Design the centre of a solvent waste cap. It joins a funnel, seven lines and an exhaust filter to one neck.

Datum: the face that presses a flat seal (48 x 38.6 x 2 mm) onto a neck of 40 mm bore.

- A collar with a 2.5 mm lip and a 49.2 mm hole is pressed on from below, pulls down with 280 N and must turn freely. Its top is at +5.5.
- The funnel's shoulder lands at +42.5. Below it are an M30 x 3.5 thread, 13.5 long, and a spout that has narrowed to 22.2 mm across at +25 and ends at +11.5. An O-ring, 31 x 2, seals under the shoulder. Above, the funnel widens from 43 mm at +47.5 to 125 mm at +95.
- Ports: four 1/4-28 UNF for capillaries up to 3.2 mm, which pass below the spout; three 1/8 NPT; one GL14 for a filter 68 mm across.

All ports open inside the seal. Methanol and acetonitrile wet it. 6,000 a year.

Solvent wets this piece, so it is PTFE, turned from rod. The ports are then drilled and tapped with the work tilted.

Vertical ports would be hidden under the funnel. I cut a conical shoulder and set all eight square on it, 55 degrees from vertical, 28.3 mm from the axis and 21 mm up. The filter then clears the funnel by about 10 mm, and a 3.2 mm capillary passes 0.7 mm clear of the spout.

Inside, a chamber 34 mm wide narrows to a 23 mm throat, so air can reach the filter port round the spout.

For the collar there is a bead 50.4 mm across and a groove 3 mm high. The O-ring's seat is 1.6 mm deep, a fifth less than the cord. Capillary ports have a flat floor at 7.5 mm with a 30 degree cone, which closes a ferrule. Reliefs behind the M30 and GL14 threads let the mating threads run in fully.

The model, in build123d:

```python
"""Hub."""

from math import radians, tan
from build123d import *

M30 = (30, 3.5)  # funnel in the hub
GL14 = (14, 2.5)  # filter port
UNF = (6.35, 0.907)  # 1/4-28 capillary port
NPT = (10.24, 0.941)  # 1/8 NPT hose port, at its mouth
GL14_BORE = 12.5
RELIEF = 0.3
FUNNEL_RING = (31, 2)
SQUEEZE = 0.2  # of each seal's thickness
HUB_R, HUB_H, HUB_TOP_R, HUB_NECK_R, STEP_R, STEP_Z, BRIM_Z = 34, 42.5, 21.5, 22.8, 30, 6, 12
RETAINER_R, RETAINER_H, RETAINER_RAMP, GROOVE_R, SPIGOT_R, SPIGOT_H, DRIP_EDGE = 25.2, 3, 1.1, 24.45, 19.8, 6, 0.8
CHAMBER_R, CHAMBER_Z, THROAT_R, THROAT_Z, M30_LENGTH, M30_RELIEF, RING_SEAT_R = 17, 8, 11.5, 16, 13, 5.3, 18.5
PORT_R, PORT_Z, PORT_TILT = 28.3, 21, 55  # the ports stand square on the shoulder
CAPILLARY_AT = [-81 + 37.5 * i for i in range(4)]  # degrees from the front
HOSE_AT = [68 + 42 * i for i in range(3)]
FILTER_AT = -114
CAPILLARY_FLOOR, FILTER_FLOOR, CAPILLARY_PASSAGE = 7.5, 11, 3.4
CAPILLARY_PORT = (UNF, 6.1, [(5.5, CAPILLARY_FLOOR), (CAPILLARY_PASSAGE, 20)])
HOSE_PORT = (NPT, 8.5, [(8.9, 20)])
FILTER_PORT = (GL14, 7.2, [(GL14_BORE, FILTER_FLOOR), (5.5, 20)])
SEAT_D, SEAT_ANGLE = 4.5, 30  # the cone in a capillary port's flat floor, which closes the ferrule
LIP_R = 24.6
RING_SEAT_Z = HUB_H - FUNNEL_RING[1] * (1 - SQUEEZE)
UP = (Align.CENTER, Align.CENTER, Align.MIN)
DOWN = (Align.CENTER, Align.CENTER, Align.MAX)


def turned(*profile, arc=360):
    """A profile of (radius, height) revolved about Z; a third number rounds that corner."""
    with BuildPart(mode=Mode.PRIVATE) as body:
        with BuildSketch(Plane.XZ) as section:
            Polygon(*(point[:2] for point in profile), align=None)
            for r, z, corner in (point for point in profile if len(point) == 3):
                fillet(section.vertices().sort_by_distance((r, z))[0], corner)
        revolve(axis=Axis.Z, revolution_arc=arc)
    return body.part


def shoulder_z(r):
    return PORT_Z + (PORT_R - r) * tan(radians(PORT_TILT))


def port(angle):
    """A port's mouth on the hub: Z points out of it, Y up the shoulder."""
    return Rot(0, 0, angle) * Pos(0, -PORT_R, PORT_Z) * Rot(PORT_TILT, 0, 0)


def seat_z(d):
    """The height, from the port's mouth, at which a ferrule's seat has that diameter."""
    return (d - SEAT_D) / 2 / tan(radians(SEAT_ANGLE / 2)) - CAPILLARY_FLOOR


PORTS = [*((port(a), CAPILLARY_PORT) for a in CAPILLARY_AT), *((port(a), HOSE_PORT) for a in HOSE_AT), (port(FILTER_AT), FILTER_PORT)]
HUB_FOOT = [(CHAMBER_R + DRIP_EDGE, -SPIGOT_H), (SPIGOT_R, 2 - SPIGOT_H), (SPIGOT_R, 0), (LIP_R, 0), (RETAINER_R, RETAINER_RAMP), (RETAINER_R, STEP_Z),
            (STEP_R - 0.5, STEP_Z), (STEP_R, STEP_Z + 0.5), (STEP_R, BRIM_Z), (HUB_R, BRIM_Z)]
HUB_CONE = [(HUB_TOP_R - 0.5, HUB_H), (HUB_TOP_R, HUB_H - 0.5), (HUB_NECK_R, shoulder_z(HUB_NECK_R)), (HUB_R, shoulder_z(HUB_R))]
HUB_RING_SEAT = [(RING_SEAT_R, HUB_H), (RING_SEAT_R, RING_SEAT_Z), (M30[0] / 2, RING_SEAT_Z)]
HUB_CHAMBER = [(CHAMBER_R, -SPIGOT_H), (CHAMBER_R, CHAMBER_Z), (THROAT_R, THROAT_Z)]


def band(inner, outer, bottom, top):
    return turned((inner, bottom), (outer, bottom), (outer, top), (inner, top))


thread, floor = M30[0] / 2, HUB_H - M30_LENGTH - M30_RELIEF
with BuildPart() as hub:
    add(turned(*HUB_FOOT, *HUB_CONE[::-1], *HUB_RING_SEAT, (thread, floor), (THROAT_R, floor), *HUB_CHAMBER[::-1]))
    add(band(GROOVE_R, HUB_R, RETAINER_H, STEP_Z), mode=Mode.SUBTRACT)
    add(band(THROAT_R, thread + RELIEF, floor, floor + M30_RELIEF), mode=Mode.SUBTRACT)
    for mouth, ((major, _), tapped, drills) in PORTS:
        with Locations(mouth):
            Cylinder(major / 2, tapped, align=DOWN, mode=Mode.SUBTRACT)
            for d, depth in drills:
                Cylinder(d / 2, depth, align=DOWN, mode=Mode.SUBTRACT)
    with Locations(*map(port, CAPILLARY_AT)):
        add(turned((0, seat_z(0)), (SEAT_D / 2, -CAPILLARY_FLOOR), (0, -CAPILLARY_FLOOR)), mode=Mode.SUBTRACT)
    with Locations(port(FILTER_AT) * Pos(0, 0, -FILTER_FLOOR)):  # relief that lets a GL14 neck run down to the floor
        Cylinder(GL14[0] / 2 + RELIEF, FILTER_FLOOR - FILTER_PORT[1], align=UP, mode=Mode.SUBTRACT)

result = hub.part
```
